A robotic finger is closed by a cord, 0.6 mm thick, that ends in the fingertip. The cord is knotted there, and the knot needs something to pull against, because the fingertip is clear resin that should see no more than 20 MPa.

Heights are from the last joint's axis. The resin has a 2.1 mm hole along the finger, from 4.3 to 6.8. Above it is a chamber 5.5 mm high and 4.0 mm wide, open to one side only; the piece goes in that way and then drops into the hole. The knot lies on top of it.

The cord pulls downward with up to 96 N. When the joint is shut, it leaves the lower end 22 degrees off the hole's axis, and it bends there at every pick. Damp and sap get in. 360 pieces a year.

The piece is a small headed bushing: the head spreads the knot's pull, and the shank guides the cord through the resin.

The head is 3.6 mm across, to fit the 4.0 mm chamber. Less the 2.1 mm hole it bears on 6.7 mm², so 96 N is 14 MPa, under the limit of 20. It is 2 mm thick, which leaves 3.5 mm of chamber for the knot. The 2 mm shank is 2.5 mm long and ends flush with the hole. At 4.5 mm in all, the anchor can enter from the side and still drop in.

The cord runs through a 0.8 mm hole. Its lower mouth opens to 1.6 mm with 30 degrees on each side, more than the 22 that the cord needs, so the cord doesn't bend over a corner at the rim. It bends 0.7 mm further in, where the cone meets the 0.8 mm hole, and that corner is rounded to a radius of 1 mm. The rounding takes up 0.27 mm of the cone's 0.8 mm flank; the rest still opens at 30 degrees, so the cord stays clear of the rim.

Stainless 303 resists the sap and turns cleanly at this size. The anchors are turned, drilled and parted from rod, then tumbled. That smooths the outside but doesn't reach the corner inside the hole, which would stay sharp and cut into the cord pick by pick. So a form tool rounds that corner to its 1 mm before the anchor is parted off, and another rounds the hole's upper edge, under the knot, to 0.2 mm afterwards. After tumbling, both are polished with fine abrasive cord, drawn through the hole.

The part in CadQuery (millimetres):

```python
"""Tendon anchor. The underside of its head lies on z = 0, which is 6.8 above the joint's axis; the shank points down."""

import cadquery as cq

MOUTHS = {"knuckle": ((6.5, -5.8), (7, 6.2)), "mid joint": ((5, -5.8), (4.2, 5.5)), "tip joint": ((3.5, -3.8), (3.3, 4.3))}
ANCHOR_Z = 6.8
ANCHOR_D = 3.6
ANCHOR_SHANK = 2
ANCHOR_H = 2
KNOT_HOLE = 0.8
KNOT_MOUTH = 1.6
BEND_R = 1  # where the cord bends, inside the lower mouth; polished
KNOT_EDGE_R = 0.2  # under the knot; polished
ANCHOR_L = ANCHOR_Z - MOUTHS["tip joint"][1][1]

anchor = (
    cq.Workplane("XY")
    .circle(ANCHOR_D / 2)
    .extrude(ANCHOR_H)
    .faces("<Z")
    .workplane()
    .circle(ANCHOR_SHANK / 2)
    .extrude(ANCHOR_L)
    .faces("<Z")
    .workplane()
    .cskHole(KNOT_HOLE, KNOT_MOUTH, 60)
)
anchor = anchor.edges("%CIRCLE").edges(">>Z[1]").fillet(BEND_R)  # the circle next above the shank's end
anchor = anchor.faces(">Z").edges(cq.selectors.RadiusNthSelector(0)).fillet(KNOT_EDGE_R)

result = anchor
```
